On a small quadcopter the video transmitter is held on rubber mounts, and the radio receiver rides above it. This part holds down the one and carries the other.

- Four M2 screws on a 20 × 20 mm square come up from below. On each sits a silicone ring 5.2 mm across, on which this part rests.
- The screws stand 4.5 mm above the rings. A lock nut 2.2 mm high goes on top of each.
- In the middle, a foam pad 8 × 8 mm holds the receiver, an 11 × 18 mm board of under 1 g.
- The transmitter gives off up to 4 W and needs open air above it.
- It must not short the boards.
- 500 are needed a year.

A full cover would trap the transmitter's heat, so the part is a cross: four arms to the screws and a small table in the middle. The rest stays open.

Nylon (PA12) insulates, and sintering from powder needs no mould at this number. It is 2 mm thick. With the 2.2 mm nut that makes 4.2 of the screw's 4.5 mm, so the thread just passes through the nut.

The arms are 5.4 mm wide, a little more than the silicone rings, which therefore bear fully. The 2.4 mm holes leave 1.5 mm of wall and allow for a printed hole coming out small. The table is 11 mm square, so the foam pad has an edge all round. Fillets of 3 mm join it to the arms, where a sharp corner could start a crack. Each nut's pull goes straight down into the ring below it, so these corners are bent only by nuts tightened unevenly or by a knock.

The part in CadQuery (millimetres):

```python
"""Retainer. The cross over the video transmitter, which carries the receiver."""

import math
import cadquery as cq

PRINTED_HOLE = 2.4
STACK = 20
ROTORS = [("front left", 1, -1, -1, 85), ("front right", -1, -1, 1, 78), ("rear right", -1, 1, -1, 270), ("rear left", 1, 1, 1, 36)]
RETAINER_T = 2
CORNERS = [(side, end) for _, side, end, _, _ in ROTORS]


def square(pitch, y=0):
    return [(side * pitch / 2, y + end * pitch / 2) for side, end in CORNERS]


cross = cq.Workplane("XY").rect(11, 11).extrude(RETAINER_T)
for angle in (45, -45):
    arm = cq.Workplane("XY").slot2D(STACK * math.sqrt(2) + 5.4, 5.4, angle).extrude(RETAINER_T)
    cross = cross.union(arm)

cross = (
    cross.edges("|Z")
    .filter(lambda e: math.hypot(e.Center().x, e.Center().y) < STACK / 2)
    .fillet(3)
)

holes = cq.Workplane("XY").pushPoints(square(STACK)).circle(PRINTED_HOLE / 2).extrude(RETAINER_T)

result = cross.cut(holes)
```
